- This wheel passes the drive of a small clockwork from one arbor to the next, which must turn 6.67 times as fast.
- Datum: its own arbor's axis, at the shoulder it rests on. The arbor is 2.02 mm in diameter up to +2.65.
- Mating pinion: 9 leaves, module 0.3, 20 degrees, profile shift +0.35, centre distance 10.35 mm, leaves from +1.5 to +2.65.
- A fixed plate lies above, from +2.7.
- Stepped cams turn about a parallel axis 18.75 mm away: radius 16.6 up to +0.7, 15.1 up to +1.6, and 9.1 up to +2.5.
- Torque up to 12.4 mN m, at 55 to 86 rpm.
- Lightly oiled, indoors.
- 36 a year.

Nine leaves and a ratio of 6.67 give 60 teeth. The centre distance is the standard one, 0.3 x 69 / 2, so the pinion's shift of +0.35 needs -0.35 here. The tip diameter becomes 18.4 mm, which clears the smallest cam by over 0.4 mm.

Height is tight. The rim has to run over the cam that ends at +1.6 and under the plate at +2.7. I make it 0.8 mm thick, from +1.75 to +2.55, with 0.15 mm free on both sides.

A hub carries the rim up from the shoulder. The largest cam comes within 2.15 mm of the axis, so the hub is 3.6 mm across and clears it by 0.35.

The bore is reamed to 2.0 mm for a press fit over 2.55 mm. Even a grip of 50 MPa at a friction of 0.1 holds 80 mN m. The blank is turned from free-cutting brass and hobbed.

CAD program (build123d, mm):

```python
"""Second wheel. The arbor's shoulder, from which the brief counts its heights, lies at z = 26.3 here."""

from math import acos, atan, cos, degrees, pi, radians, sin, tan
from build123d import *

UP_Z = 29.0
SECOND_M = 0.3
SECOND_TEETH = 60
SECOND_SHIFT = 0.35
SECOND_Z = (28.05, 28.85)
SECOND_PINION_Z = (24.3, 26.3)
BACKLASH = 0.03
Z = Vector(0, 0, 1)


def polar(r, angle, about=(0, 0)):
    return about[0] + r * cos(radians(angle)), about[1] + r * sin(radians(angle))


def level(z):
    return Plane.XY.offset(z)


def peg(d, at, along, length, mode=Mode.ADD):
    add(Solid.make_cylinder(d / 2, length, Plane(at, z_dir=along)), mode=mode)


def bore(d, at, along, depth):
    peg(d, at, along, depth, Mode.SUBTRACT)


def holes(d, points, top, depth):
    for x, y, *_ in points:
        bore(d, (x, y, top), -Z, depth)


def gear(plane, module, teeth, shift=0.0, height=None):
    """Involute teeth of 20 degrees with one tooth on +x; height is the normal module of a helical wheel."""
    height = height or module
    pitch, pressure = module * teeth / 2, atan(tan(radians(20)) * module / height)
    base, tip, root = pitch * cos(pressure), pitch + height * (1 + shift), pitch - height * (1.25 - shift)
    involute = lambda r: tan(acos(base / r)) - acos(base / r)
    half = lambda r: degrees((pi * module / 2 + 2 * shift * height * tan(pressure) - BACKLASH) / (2 * pitch) + involute(pitch) - involute(max(r, base)))
    flank = (max(base, root), (max(base, root) + tip) / 2, tip)
    with BuildSketch(plane) as sketch:
        with BuildLine():
            for at in (k * 360 / teeth for k in range(teeth)):
                for hand in (-1, 1):
                    ThreePointArc(*[polar(r, at + hand * half(r)) for r in flank])
                    if base > root:
                        Line(polar(root, at + hand * half(root)), polar(base, at + hand * half(base)))
                RadiusArc(polar(tip, at - half(tip)), polar(tip, at + half(tip)), -tip)
                RadiusArc(polar(root, at + half(root)), polar(root, at + 360 / teeth - half(root)), -root)
        make_face()
    return sketch.sketch


with BuildPart() as p:
    extrude(gear(level(SECOND_Z[0]), SECOND_M, SECOND_TEETH, -SECOND_SHIFT), SECOND_Z[1] - SECOND_Z[0])
    peg(3.6, (0, 0, SECOND_Z[0]), -Z, SECOND_Z[0] - SECOND_PINION_Z[1])
    holes(2, [(0, 0)], UP_Z, 3)

result = p.part
```
